- A cantilever that guides a small plastic slider along its length, driven by an 8 mm screw on its axis.
- Datum: front face of the carriage that holds it; distances run forward, in mm.
- Root: enters a socket 24.65 wide and 36 deep, pressed upward against a flat roof 12.3 above the axis.
- Slider: 17.6 square, enters from the tip and travels 306. Over its front 28, shoulders reach 9.85 above the axis and a 10.4 wide keel 10.45 below. It takes its load through a 10.4 wide tongue on top. An M3 stop screw from below, 17.5 ahead and 6.5 right of the axis, ends its travel toward the root.
- Tip: a plug with the screw's bearing closes it, 379 ahead. An M3 countersunk screw holds the plug from below, 374 ahead.
- A light sensor looks in from below at 3 ahead, 3.35 left of the axis.
- Liquid leaking in must drop out before the cover, 18 ahead. Gutters below lie at 28 to 78 and 348 to 380.
- Load: 100 N down, 366 ahead.
- Solvents and salts; 300 a year.

Stock 25 x 25 x 3 mm tube in 6063-T6 holds screw and slider inside, so I only have to mill guideways. The tube is slit first and springs; the ways are then finished in one set-up. Anodising gives the slider a lasting surface.

The slot is 10.5 mm wide. It runs out at the tip to let the slider in, and stops before the root, which stays a closed tube. Ways under the lips and a groove in the floor guide the slider top and bottom.

The root is milled to 24.6 mm square over 36.5 mm, so its fit doesn't depend on the tube's tolerance.

A gutter 18 x 6 mm crosses the floor 30 to 36 mm ahead of the carriage, and a 5 mm hole drains the tip at 358. The gutter is the weakest section: 100 × 336 × 13.9 / 10,300 = 45 MPa, about a quarter of the alloy's yield.

CAD program (build123d, mm):

```python
"""Arm. Along y from its tip back to its root. The slider touches milled faces only; the root stays a closed tube.

ARM_TIP, GUTTER_Y, WEEP_Y and SLIDER_Y count backward from the machine's middle, where the brief's datum lies at CARRIAGE_Y = 150.
"""

import math
from typing import NamedTuple
from build123d import *

PORT_D = 6.35
AXIS_Y = 165
LEG_T = 30
CARRIAGE_Y = AXIS_Y - LEG_T / 2
SPIGOT = 24.6
SOCKET_L = 36
SENSOR_T = 6
Y_SENSOR = (-3.35, -23)
ARM = 25
ARM_WALL = 3
ARM_EDGE = 1.5
ARM_TIP = -229
ARM_SLOT, ARM_SLOT_SPAN, GROOVE_W, GROOVE_H, GROOVE_R, GROOVE_SPAN = 10.5, (10.5, 353), 8.5, 1.2, 3.2, (10, 357)
ARM_L, ARM_BORE, SPIGOT_L = CARRIAGE_Y + SOCKET_L - ARM_TIP, ARM - 2 * ARM_WALL, SOCKET_L + 0.5
SPIGOT_RUN_OUT = 5  # radius of the cutter that mills both sides of the spigot in one set-up
GUTTER, GUTTER_Y, WEEP_D, WEEP_Y = (18, 6), 117, 5, -208  # drains in the arm's floor, over the rear and front gutters below
WAY_W = 18
WAY_TOP = 9.9
WAY_LOW = -10.5
CAP_SCREW_Y = 5
ARM_WINDOW = (10, 9)
ARM_WINDOW_R = 1.6
SLIDER_Y = -215
SLIDER_L = 38
Y_FLANGE_T = 3
Y_HOME, STOP_X = 305, 6.5
NUT_END = SLIDER_Y + SLIDER_L + Y_FLANGE_T
TAPS = {2: (0.4, 1.6), 3: (0.5, 2.5), 4: (0.7, 3.3), 5: (0.8, 4.2), 6: (1, 5), PORT_D: (0.907, 5.5), 8: (1.25, 6.8)}
CLEAR = {2: 2.2, 3: 3.4, 4: 4.5, 5: 5.5}
SINK = 2.28
POINT = math.tan(math.radians(31))
UP = (0, 0, 1)
DOWN = (0, 0, -1)
LEFT = (-1, 0, 0)
RIGHT = (1, 0, 0)
BACK = (0, 1, 0)


class Drilling(NamedTuple):
    """A hole in the face at that point, which looks that way. d and depth are the drill's."""

    at: tuple
    way: tuple
    d: float
    depth: float
    thread: float = 0
    thread_depth: float = 0
    sink: float = 0
    reamed: bool = False


def tapped(at, way, thread, depth):
    pitch, core = TAPS[thread]
    return Drilling(at, way, core, depth + 3 * pitch, thread, depth)


def countersunk(at, way, screw, depth):
    return Drilling(at, way, CLEAR[screw], depth, sink=round(SINK * screw, 1))


def facing(point, way=UP, x=None):
    """A plane at that point whose z points that way."""
    return Plane(origin=point, z_dir=way, x_dir=x or (RIGHT if not way[0] else UP if way[1] else BACK))


def put(point, way=UP, x=None):
    return facing(point, way, x).location


def pair(x, y):
    return [(-x, y), (x, y)]


def lathe(outline):
    """The solid that an outline of (radius, z) sweeps about z."""
    return Solid.revolve(Face(Wire.make_polygon([(r, 0, z) for r, z in outline])), 360, Axis.Z)


def drill(holes):
    """Cuts the holes from the part that is being built."""
    tools = []
    for h in holes:
        r = h.d / 2
        mouth = [(h.thread / 2, 0), (h.thread / 2, -h.thread_depth), (r, -h.thread_depth)] if h.thread else [(h.sink / 2, 0), (r, r - h.sink / 2)] if h.sink else [(r, 0)]
        tools.append(lathe([(0, 0), *mouth, (r, -h.depth), (0, -h.depth - r * POINT)]).moved(put(h.at, h.way)))
    for tool in tools:
        add(tool, mode=Mode.SUBTRACT)


STOP_Y = NUT_END + Y_HOME + 1.5
ARM_WINDOW_AT = (Y_SENSOR[0], CARRIAGE_Y - SENSOR_T / 2 - ARM_TIP)
FLOOR_OPENINGS = [(ARM_WINDOW_AT, ARM_WINDOW), ((0, GUTTER_Y - ARM_TIP), GUTTER)]
ARM_HOLES = [
    countersunk((0, CAP_SCREW_Y, -ARM / 2), DOWN, 3, ARM_WALL + 0.5),
    tapped((STOP_X, STOP_Y - ARM_TIP, -ARM / 2), DOWN, 3, ARM_WALL + 1),
    Drilling((0, WEEP_Y - ARM_TIP, -ARM / 2), DOWN, WEEP_D, ARM_WALL + 0.5),
]
WAY_END = ARM_SLOT_SPAN[1] - ARM_SLOT / 2  # the middle of the slot's round end


def way_outline(width):
    """From beyond the arm's tip to the slot's end."""
    with BuildSketch() as way:
        with Locations((0, (WAY_END - ARM) / 2)):
            SlotCenterToCenter(WAY_END + ARM, width, rotation=90)
    return way.sketch


with BuildPart() as arm:
    with BuildSketch(Plane.XZ):
        RectangleRounded(ARM, ARM, ARM_EDGE)
        Rectangle(ARM_BORE, ARM_BORE, mode=Mode.SUBTRACT)
    extrude(amount=-ARM_L)
    # The spigot is milled to fit its socket
    with BuildSketch(Plane.XZ.offset(-ARM_L)):
        Rectangle(2 * ARM, 2 * ARM)
        Rectangle(2 * ARM, SPIGOT, mode=Mode.SUBTRACT)
    extrude(amount=SPIGOT_L, mode=Mode.SUBTRACT)
    with BuildSketch():
        with Locations(*pair(SPIGOT / 2 + SPIGOT_RUN_OUT, ARM_L)):
            SlotCenterToCenter(2 * SPIGOT_L, 2 * SPIGOT_RUN_OUT, rotation=90)
    extrude(amount=ARM, both=True, mode=Mode.SUBTRACT)
    # Slot and floor groove are one cut; it runs out at the tip to let the slider in, and the plug closes it
    extrude(way_outline(ARM_SLOT).moved(Pos(Z=WAY_LOW)), amount=ARM, dir=UP, mode=Mode.SUBTRACT)
    extrude(way_outline(WAY_W), amount=WAY_TOP, dir=UP, mode=Mode.SUBTRACT)
    for way in (LEFT, RIGHT):
        with BuildSketch(facing((way[0] * ARM / 2, sum(GROOVE_SPAN) / 2, 0), way)):
            RectangleRounded(GROOVE_SPAN[1] - GROOVE_SPAN[0], GROOVE_W, GROOVE_R)
        extrude(amount=-GROOVE_H, mode=Mode.SUBTRACT)
    with BuildSketch(Plane.XY.offset(-ARM / 2)):
        for at, size in FLOOR_OPENINGS:
            with Locations(at):
                RectangleRounded(*size, ARM_WINDOW_R)
    extrude(amount=ARM_WALL, mode=Mode.SUBTRACT)
    drill(ARM_HOLES)

result = arm.part
```
